This door closes the low-voltage bay of a transformer cabinet beside a footpath. It carries the lock for the whole cabinet. Positions are in mm: across (leftward, seen from outside) from the hinge axis, up from the pad.

- The opening runs from −2 to 510 across, where the other door begins, and from 186 to 1,614 up.
- A rebate 20 behind the cabinet's front stops the door on three sides. A foam seal, 12 wide, is glued inside, centred 10 from the edge.
- Three hinge leaves lie outside, from 352, 902 and 1,452 up.
- These pass through from the lock outside, across/up: a 16 spindle at 433/960, an M12 bolt at 433/1010, a 10 stop pin at 422/941, and M5 screws at 433/925 and 433/890.
- A stiffening rib is fixed inside.
- Held open in wind, its stay carries about 500 N.
- IP33, −25 to 40 °C. Quantity: 300 a year.

Rain, wind and curious hands call for a stiff, closed leaf. The door is a shallow pan of 2 mm DC01, 504 × 1,420 mm, laser-cut and folded on all four sides. That leaves a 4 mm gap all round.

The edges are folded back until the door is 20 mm deep. They stiffen the sheet, and three of them meet the rebate. They also hide the foam seal from outside. The corners are lapped and welded, so no gap is left there.

The skin has five holes, all for the lock:

- 17 mm for the spindle
- 13.5 mm for the M12 bolt
- 11 mm for the stop pin
- two of 5.5 mm for the M5 screws

Each has 0.5 to 1.5 mm of play, so the lock's own plate sets the fit between spindle, bolt and pin, and the thin sheet needn't. The screws enter from inside, out of reach when the door is shut.

The part in build123d (millimetres):

```python
"""LV door. The origin is the middle of its outer face, 254 across from the hinge axis and 900 up from the pad.
Seen from outside, x runs rightward, y up and z toward the viewer."""

from math import cos, radians, sin
from build123d import *

SIDES = (-1, 1)  # LV side, HV side
HANGING = (Align.CENTER, Align.CENTER, Align.MAX)
CLEAR = {5: 5.5, 6: 6.6, 8: 9, 10: 11, 12: 13.5, 16: 17}
SHEET_T, CORNER_GAP = 2, 0.5
CAB_W = 1320
JAMB_W = 40
OPENING_W = CAB_W - 2 * JAMB_W
DOOR_Z0 = 190
DOOR_Z1 = 1610
DOOR_D = 20
DOOR_GAP = 4
SPLIT_Y = -110  # where the doors meet; this, DOOR_Y and LOCK_Y count leftward from the cabinet's middle
DOOR_W = {s: OPENING_W / 2 - s * SPLIT_Y - 1.5 * DOOR_GAP for s in SIDES}
DOOR_Y = {s: SPLIT_Y + s * (DOOR_GAP + DOOR_W[s]) / 2 for s in SIDES}
DOOR_MID_Z = (DOOR_Z0 + DOOR_Z1) / 2
LOCK_Y = -185
LOCK_Z = 960
LOCK_SCREW_ZS = (-35, -70)
SPINDLE_D = 16
CAM_STOP_R = 22
CAM_STOP_D = 10
CAM_STOP_ANGLE = 240
DOOR_BOLT_UP = 50


def outline(corners, plane=Plane.XY):
    """A polygon of (u, v) or (u, v, corner radius)."""
    points = [c[:2] for c in corners]
    if sum(a[0] * b[1] - a[1] * b[0] for a, b in zip(points, points[1:] + points[:1])) < 0:
        points.reverse()
    with BuildSketch(plane) as sketch:
        Polygon(*points, align=None)
        for corner in corners:
            if len(corner) > 2 and corner[2]:
                fillet(sketch.vertices().sort_by_distance((*corner[:2], 0))[0], corner[2])
    return sketch.sketch


def folded(path, t, plane=Plane.XY, r=None):
    """The section of a sheet along its middle line, bent square at each point; the inside radius is r, or one thickness."""
    r = r or t
    points = [Vector(p) for p in path]
    lefts = [Vector(a.Y - b.Y, b.X - a.X).normalized() for a, b in zip(points, points[1:])]
    faces = {1: [], -1: []}
    for point, before, after in zip(points, lefts[:1] + lefts, lefts + lefts[-1:]):
        turn = before.cross(after).Z
        for side, corners in faces.items():
            corner = point + (before + after) * (side * t / 2 / (1 + before.dot(after)))
            corners.append((corner.X, corner.Y, 0 if abs(turn) < 0.01 else r if turn * side > 0 else r + t))
    return outline(faces[1] + faces[-1][::-1], plane)


def polar(r, angle):
    return r * cos(radians(angle)), r * sin(radians(angle))


def pan(length, width, depth):
    """Sheet with four edges folded down from its outer face at z = 0; the corners are lapped for the weld."""
    t, m = SHEET_T, SHEET_T / 2
    x, y = length / 2 - m, width / 2 - m
    with BuildPart() as piece:
        extrude(folded([(-x, -depth), (-x, -m), (x, -m), (x, -depth)], t, Plane.XZ), width / 2 - 2 * t, both=True)
        extrude(folded([(-y, -depth), (-y, -m), (y, -m), (y, -depth)], t, Plane.YZ), length / 2 - 2 * t, both=True)
        with Locations(*[(0, s * y, -2 * t) for s in SIDES]):
            Box(length, t, depth - 2 * t, align=HANGING)
        with Locations(*[(s * x, 0, -2 * t) for s in SIDES]):
            Box(t, width - 2 * (t + CORNER_GAP), depth - 2 * t, align=HANGING)
    return piece.part


leaf = pan(DOOR_W[-1], DOOR_Z1 - DOOR_Z0, DOOR_D)
with BuildPart() as door:
    add(leaf)
    with Locations((DOOR_Y[-1] - LOCK_Y, LOCK_Z - DOOR_MID_Z)):
        Hole(CLEAR[SPINDLE_D] / 2)
        with Locations((0, DOOR_BOLT_UP)):
            Hole(CLEAR[12] / 2)
        with Locations(*[(0, z) for z in LOCK_SCREW_ZS]):
            Hole(CLEAR[5] / 2)
        with Locations(polar(CAM_STOP_R, 180 - CAM_STOP_ANGLE)):
            Hole(CLEAR[CAM_STOP_D] / 2)

result = door.part
```
